An underwater camera's cradle is tilted by this axle, which passes from the sea into a dry gearmotor housing at 5 MPa and carries 3 N m, 4.5 at peak. Along the axis from the vehicle's centreline, the cradle has a 12 mm bore from 19 to 44 mm with an M4 cross screw at 32, upright at mid-swing; a flanged plastic bush of 12.04 mm bore runs from 124.5 to 135.5; a 12.2 mm housing bore follows to 170.5, where the gearmotor's face stands, with a nominal 5 mm hexagon reaching 8 mm back from it. The hexagon's size varies between lots, the gearmotor must carry no thrust, and the swing has to end at about ±100° against two 7 mm screw heads, 17.5 mm off the axis, 120° either side of the top and between 120.7 and 124.7 mm. We need 20 a year.

Sea water, a seal and a wearing bush point to stainless 316, turned from 15.875 mm drawn bar. The middle stays at bar size; both ends are turned to 11.96 mm for cradle and bush.

The O-rings seal in the 12.2 mm housing bore, so the sea pushes the axle toward the motor with 5 × π/4 × 12.2² = 584 N. The shoulder at 124.5 mm lies on the bush flange and takes that thrust at about 11 MPa. Two grooves beyond it hold 2 mm O-rings in the housing bore.

The outer end has a broached hexagon socket, 5.15 mm across and 8 mm deep, over a 5 mm relief hole. It accepts any hexagon of the lot. Removable retaining compound fills the play, and cures with the shoulder held on the bush, so the motor stays free of thrust.

A reamed 3.98 mm cross hole at 121.5 mm grips a 4 mm pin, which stands up at mid-swing and meets the screw heads at the ends of travel, 120° − asin(5.5/17.5) = 102° either way. An M4 thread at 32 mm takes the cradle's screw.

The model, in CadQuery:

```python
"""Drive axle."""

import math

import cadquery as cq

PLATE = 19.05
INNER_Y = 135
INNER_IN, INNER_OUT = INNER_Y - PLATE / 2, INNER_Y + PLATE / 2
PLUG_L = 18
GROOVE_W = 2.65
CRADLE_HALF = 44
AXLE_IN = 20
AXLE_PIN = 32
NOSE_T = 8
AXLE_D = 15.875
DOWEL_TIGHT = 3.98
HEX_DRIVE = 5
HEX_SOCKET = 5.15


def hexagon(across, z):
    return cq.Workplane("XY", origin=(0, 0, z)).polygon(6, across / math.cos(math.pi / 6))


def ring_groove(r, z, way, depth=1.55):
    """For a 2 mm O-ring."""
    return [(r, z), (r - depth, z), (r - depth, z + way * GROOVE_W), (r, z + way * GROOVE_W)]


AXLE_COLLAR = INNER_IN - 1
STOP_PIN = AXLE_COLLAR - 3  # it meets the heads of the tilt drive's two lower screws


def axle(collar, *far_end):
    """z is the distance from the vehicle's centre line."""
    outline = [
        (0, AXLE_IN),
        (5.98 - 0.6, AXLE_IN),
        (5.98, AXLE_IN + 0.6),
        (5.98, CRADLE_HALF + 0.5),
        (AXLE_D / 2 - 0.4, CRADLE_HALF + 0.5),
        (AXLE_D / 2, CRADLE_HALF + 0.9),
        (AXLE_D / 2, collar - 0.4),
        (AXLE_D / 2 - 0.4, collar),
        (5.98, collar),
        *far_end,
    ]
    return (
        cq.Workplane("XZ")
        .polyline(outline)
        .close()
        .revolve(360, (0, 0, 0), (0, 1, 0))
        .cut(cq.Workplane("YZ", origin=(-6.5, 0, AXLE_PIN)).circle(2).extrude(13))  # M4
    )


TILT_FACE = NOSE_T + PLUG_L
AXLE_SEALS = (INNER_OUT - 2, INNER_OUT + 4)
AXLE_END, SOCKET_DEPTH = INNER_OUT + TILT_FACE - 1, 8


def turned_drive_axle():
    floor = AXLE_END - SOCKET_DEPTH - 2
    return axle(
        AXLE_COLLAR,
        *[p for z in AXLE_SEALS for p in ring_groove(5.98, z, 1, 1.48)],
        (5.98, AXLE_END - 0.6),
        (5.98 - 0.6, AXLE_END),
        (HEX_DRIVE / 2, AXLE_END),
        (HEX_DRIVE / 2, floor),
        (0, floor),
    )


def make_drive_axle():
    """Its socket takes the gearmotor's hexagon at any size of the lot; a removable retaining compound fills the play, so that the camera has no backlash there.
    It cures with the collar held on the bush, which then takes the sea's thrust on the axle and keeps it off the gearmotor."""
    socket = hexagon(HEX_SOCKET, AXLE_END).extrude(-SOCKET_DEPTH)
    stop_pin = cq.Workplane("YZ", origin=(-AXLE_D, 0, STOP_PIN)).circle(DOWEL_TIGHT / 2).extrude(2 * AXLE_D)
    return turned_drive_axle().cut(socket).cut(stop_pin)


result = make_drive_axle()
```
